The sweeping roller of a robot vacuum lifts out for cleaning. This end piece takes the drive from a gear's socket into the roller.

Datum: the end face of the roller's core, outward positive.
- Core: an ABS extrusion about 20 mm across with a 7 mm square bore. Blades and bristle strips lie in its open-ended slots, 6 to 8 mm from the axis, and must not creep out.
- Socket: 7.3 mm square at its mouth, with 0.7 mm corners, from 5.1 to 11.3 mm.
- Gear case wall at 5 mm.
- To come out, the roller tilts in the socket by at least 4° as its far end swings down, then slips off.
- Torque 0.04 N m, 0.2 at a jam; 1,250 rpm.
- Production: 30,000 a year.

A drive that fits the socket along its whole depth would tilt too little: 0.3 mm of play over 5.9 mm is 2.9°, and 4° is needed. So the 7 mm square stays straight only to 7.2 mm, which leaves a driving band 2.1 mm long that tilts by about 8°. Beyond it the spigot tapers at 17°, which also finds the socket when the roller goes back in.

The short band is enough. At 0.2 N m its flats see a peak pressure of about 8.5 MPa.

Inward, a square plug 8 mm long is glued into the core's bore; ABS on ABS bonds well. The 20 mm flange between them covers the slots, so blades and strips cannot creep out, and its face stays 2 mm clear of the gear case.

The piece is moulded, with a 3.2 mm bore up the middle so that the thick square does not sink.

CAD program (build123d, mm):

```python
"""Roller drive end. The spigot drives by a band 2 long and tapers beyond it, so that the roller can be swung out by its other end."""

from build123d import *

DRAFT = 1
FINE = 0.6
CORE_R = 10
CORE_BORE = 7
SPIGOT = 7


def level(z):
    return Plane.XY.offset(z)


def around(x, y, half_x, half_y):
    return x - half_x, y - half_y, x + half_x, y + half_y


def pegs(spots, d, z0, z1, mode=Mode.ADD, draft=DRAFT):
    """Round bosses or cores, d across at z0, that narrow by their draft toward z1."""
    with BuildSketch(level(z0)) as sketch:
        with Locations(*spots):
            Circle(d / 2)
    extrude(sketch.sketch, z1 - z0, taper=draft, mode=mode)


def pads(boxes, z0, z1, mode=Mode.ADD, draft=DRAFT, r=0):
    """Ribs, blocks or pockets on rectangles (x0, y0, x1, y1) at z0, that narrow by their draft toward z1."""
    with BuildSketch(level(z0)) as sketch:
        for x0, y0, x1, y1 in boxes:
            with Locations(((x0 + x1) / 2, (y0 + y1) / 2)):
                RectangleRounded(x1 - x0, y1 - y0, r) if r else Rectangle(x1 - x0, y1 - y0)
    extrude(sketch.sketch, z1 - z0, taper=draft, mode=mode)


def roller_end(flange):
    """A flange from z = 0 up, on a square plug that is glued into the core."""
    pegs([(0, 0)], 2 * CORE_R, 0, flange)
    pads([around(0, 0, CORE_BORE / 2 - 0.02, CORE_BORE / 2 - 0.02)], 0, -8, draft=FINE, r=0.5)


square, band_end = [around(0, 0, SPIGOT / 2, SPIGOT / 2)], 7.2
with BuildPart() as end:
    roller_end(3)
    pads(square, 3, band_end, draft=0)
    pads(square, band_end, 11, draft=17)
    fillet(end.edges().filter_by_position(Axis.Z, 3.1, 10.9).filter_by(lambda edge: edge.bounding_box().size.Z > 1), 0.6)
    pegs([(0, 0)], 3.2, -8, 9, Mode.SUBTRACT, FINE)

result = end.part
```
